This half closes a toy tank's track gearbox on the wheel's side. Origin: output shaft on the joint face; x rearward, y up, z outward, in mm.

- Shaft: 2.5 journal. A 4.6 hub on it ends at z 10.0; the wheel starts at 13.9 and pulls 3.4 N sideways at 23.3.
- Chassis wall: from z 12.1, with an open-topped seat 4.9 wide.
- Gear pins: 1.5 diameter at (-12.4, -2.8) and (-6.3, -2.8), ending at z 8.9. Their gears end at z 4.5 and 7.1.
- Motor: 10 can, 8 across its upper and lower flats, 15 long, axis at y 2.8, z 0, front face at x -16.8. Its nose is 3 across and 0.8 long; two terminals stand 1.8 out of its back, at z 3.3 and -3.3.
- Other half: 4 mm screw posts to z 8.8 at (-25.2, -4.3) and (-6.3, 5.2); 1.4 × 2 dowels at (-30.9, -6.6) and (-18.9, -6.6).
- Chassis screws: vertical, 2 mm, at x -36.2 and 9.6, z 0, on posts at y -0.7.
- Chassis floor: y -9, or y 9 where the same piece is turned over for the tank's other side.
- 200,000 a year; drops from 1 m.

The case must hold three axes and a motor in line, so one ABS moulding carries them all, drawn along the pins. It is a tray 8.8 mm deep inside with 1.2 mm walls, and its floor lands on the other half's screw posts.

The shaft runs in a 2.6 mm bore, 3.5 mm long, inside a 4.8 mm nose that reaches through the chassis seat. That puts the bearing as near to the wheel's pull as it can go. A 7.6 mm shoulder behind the wall takes outward pulls on the wheel.

Two posts rise to 0.2 mm from the gears as thrust faces, with 1.6 mm seats and lead-ins that find the pins on closing. Ribs cradle the can, and a bulkhead stands at its nose.

One dowel hole is round and the other a slot, so moulding shrinkage cannot jam them. Each screw ear is half an ear, completed by the other case, so each chassis screw holds both halves down.

CAD program (CadQuery, mm):

```python
"""Outer drive case."""

import math
import cadquery as cq

THIN = 1.2  # the case's walls and the motor's two ribs
DRAFT = 1.0
RIB_DRAFT = 0.7
SLIP, PLAY = 0.2, 0.1  # running play at thrust faces, and in bores; these, the teeth and the clutches get silicone grease
LEAD = 0.3  # the lead-in of bores, seats and dowels
CLEAR_D = 2.2
PIN_D = 1.5
PIN_RUN = PIN_D + PLAY
DOWEL_D, DOWEL_L, DOWEL_PLAY = 1.4, 2.0, 0.15  # between the halves of a gearbox; the far one stands in a slot
JOURNAL_D = 2.5
HUB_IN = 30.3
BEARING_D = 4.8
MODULE = 0.4
SPREAD = 0.1
PINION = 10
WHEEL = 20
OUTPUT_WHEEL = 24
FACE, PINION_FACE = 2.0, 3.5
WORM_D = 3.2
WORM_REACH = MODULE * WHEEL / 2 + 0.05  # from a worm wheel's centre to its worm's pitch line
MOTOR_SETBACK = 4.4  # from the middle of the worm to the motor's face
DRIVE_MOTOR = (10, 8, 15)


def beside(centre, teeth, angle):
    """The centre of a gear that meshes with a pinion."""
    reach = MODULE * (PINION + teeth) / 2 + SPREAD
    return centre[0] + reach * math.cos(math.radians(angle)), centre[1] + reach * math.sin(math.radians(angle))


DRIVE_SPLIT, DRIVE_OUTER = 16.4, 8.8
DRIVE_ANGLES = (204, 180)
DRIVE_SECOND = beside((0, 0), OUTPUT_WHEEL, DRIVE_ANGLES[0])
DRIVE_FIRST = beside(DRIVE_SECOND, WHEEL, DRIVE_ANGLES[1])
DRIVE_WORM = (DRIVE_FIRST[0], DRIVE_FIRST[1] + WORM_REACH + WORM_D / 2)
DRIVE_BOX = (-33.1, 6.9, 8.8)  # front, rear, half height
DRIVE_EARS, EAR_T = (-36.2, 9.6), 1.4
DRIVE_SCREWS, DRIVE_DOWELS = ((-25.2, -4.3), (-6.3, 5.2)), ((-30.9, -6.6), (-18.9, -6.6))
SECOND_Z, SHOULDER = 2.6, (7.6, 11.9)  # the shoulder, diameter and height, lies behind the chassis's wall
OUTPUT_Z = (-6.1, -3.7, -2.9, 4.3, 7.0, 8.2, 10.0)  # the shaft's end, its collar, spring, gear, the hub's flange, its boss, its end
HUB_BOSS_D = 4.6


def post(at, d, length, way=(0, 0, 1), draft=RIB_DRAFT):
    """A boss or a cored hole of diameter d where it starts, which narrows by its draft."""
    tip = d / 2 - length * math.tan(math.radians(draft))
    return cq.Workplane(obj=cq.Solid.makeCone(d / 2, tip, length, cq.Vector(*at), cq.Vector(*way)))


def block(xs, ys, height, draft):
    """A rib or pocket that has its sizes at the joint face and narrows by its draft toward its height."""
    (x0, x1), (y0, y1), less = xs, ys, height * math.tan(math.radians(draft))
    return (
        cq.Workplane("XY", origin=((x0 + x1) / 2, (y0 + y1) / 2, 0))
        .rect(x1 - x0, y1 - y0)
        .workplane(offset=height)
        .rect(x1 - x0 - 2 * less, y1 - y0 - 2 * less)
        .loft(ruled=True)
    )


def bore(at, d, length):
    """A plain hole with a lead-in where it starts."""
    r = d / 2
    return (
        cq.Workplane("XZ")
        .polyline([(0, 0), (r + LEAD, 0), (r, LEAD), (r, length), (0, length)])
        .close()
        .revolve(360, (0, 0, 0), (0, 1, 0))
        .translate(at)
    )


def drive_outline(inset=0.0):
    front, rear, high = DRIVE_BOX
    return (
        cq.Sketch()
        .push([((front + rear) / 2, 0)])
        .rect(rear - front - 2 * inset, 2 * (high - inset))
        .reset()
        .vertices(">X")
        .fillet(5.5 - inset)
        .reset()
        .vertices("<X")
        .fillet(1.6 - inset)
        .reset()
    )


def tray(depth, inset=0.0):
    """The outside or the room of one half of a gearbox, with its draft from the joint face at z = 0."""
    return cq.Workplane("XY").placeSketch(drive_outline(inset)).extrude(depth, taper=DRAFT)


depth, (front, rear, high) = DRIVE_OUTER, DRIVE_BOX
case = tray(depth + THIN).cut(tray(depth, THIN))

# two ribs round the motor and a bulkhead at its nose, all run into the wall
face, worm_y = DRIVE_WORM[0] - MOTOR_SETBACK, DRIVE_WORM[1]
for x in (face - 3, face - DRIVE_MOTOR[2] + 3):
    case = case.union(block((x - THIN / 2, x + THIN / 2), (worm_y - 5.6, high - 1), depth + 0.2, -RIB_DRAFT))
case = case.union(block((face + 0.1, face + 1.1), (worm_y - 2.4, high - 1), depth + 0.2, -RIB_DRAFT))

# half of each screw ear, which the two halves of a gearbox form together
for x0, x1 in ((DRIVE_EARS[0] - 2.6, front + 0.5), (rear - 0.5, DRIVE_EARS[1] + 2.6)):
    case = case.union(cq.Workplane("XY", origin=((x0 + x1) / 2, 0, 0)).box(x1 - x0, EAR_T, 3, centered=(True, True, False)))

# the room for can and nose
motor_section = cq.Sketch().circle(DRIVE_MOTOR[0] / 2 + 0.03).rect(DRIVE_MOTOR[1] + 0.06, DRIVE_MOTOR[0] + 2, mode="i")
motor_place = (face, worm_y, 0)
can = cq.Workplane("YZ", origin=motor_place).placeSketch(motor_section).extrude(-DRIVE_MOTOR[2] - 0.05)
nose = cq.Workplane("YZ", origin=motor_place).circle(3.1 / 2).extrude(1.5)
mouth = DRIVE_MOTOR[1] / 2 + LEAD
lead_in = block((face - DRIVE_MOTOR[2] + 1, face - 1), (worm_y - mouth, worm_y + mouth), 0.6, 30)
case = case.cut(can).cut(nose).cut(lead_in)

# the notches in the joint face
back = face - DRIVE_MOTOR[2]
terminal_notch = block((back - 2, back + 0.5), (worm_y - 1.3, worm_y + 1.3), DRIVE_MOTOR[0] / 2 - 1, 3)
ear_holes = cq.Workplane("XZ").pushPoints([(x, 0) for x in DRIVE_EARS]).circle(CLEAR_D / 2).extrude(EAR_T / 2 + 1, both=True)
case = case.cut(terminal_notch).cut(ear_holes)

# bosses for the dowels, the gears' pins and the drive shaft
for at, d in zip(DRIVE_DOWELS, (3.7, 3.4)):
    case = case.union(post((*at, 0), d, depth + 0.2, draft=-RIB_DRAFT))
pins = (DRIVE_FIRST, DRIVE_SECOND)
thrust = [z + FACE / 2 + PINION_FACE + SLIP for z in (0, SECOND_Z)]
for at, z in zip(pins, thrust):
    case = case.union(post((*at, z), 3.4, depth - z + 0.2, draft=-RIB_DRAFT))
case = case.union(post((0, 0, depth), SHOULDER[0], SHOULDER[1] - depth))
case = case.union(post((0, 0, depth), BEARING_D, HUB_IN - SLIP - DRIVE_SPLIT - depth))

for at, z in zip(pins, thrust):
    case = case.cut(bore((*at, z), PIN_RUN, depth + 0.3 - z))
case = case.cut(cq.Workplane("XY", origin=(0, 0, depth - 1)).pushPoints(DRIVE_SCREWS).circle(CLEAR_D / 2).extrude(3))

# the far dowel's slot and the near one's hole
far, near = DRIVE_DOWELS
r = (DOWEL_D + PLAY) / 2
slot = (
    cq.Workplane("XY", origin=(*far, 0))
    .slot2D(2 * (r + LEAD + DOWEL_PLAY), 2 * (r + LEAD))
    .workplane(offset=LEAD)
    .slot2D(2 * (r + DOWEL_PLAY), 2 * r)
    .workplane(offset=DOWEL_L + 1 - LEAD)
    .slot2D(2 * (r + DOWEL_PLAY), 2 * r)
    .loft(ruled=True)
)
case = case.cut(slot).cut(bore((*near, 0), 2 * r, DOWEL_L + 1))

# the drive shaft's bore starts in a pocket for the clutch hub
start = OUTPUT_Z[-1] + SLIP
case = case.cut(post((0, 0, start), HUB_BOSS_D + 0.6, 2, (0, 0, -1), -DRAFT))
case = case.cut(bore((0, 0, start), JOURNAL_D + PLAY, HUB_IN - SLIP - DRIVE_SPLIT - start))

result = case
```
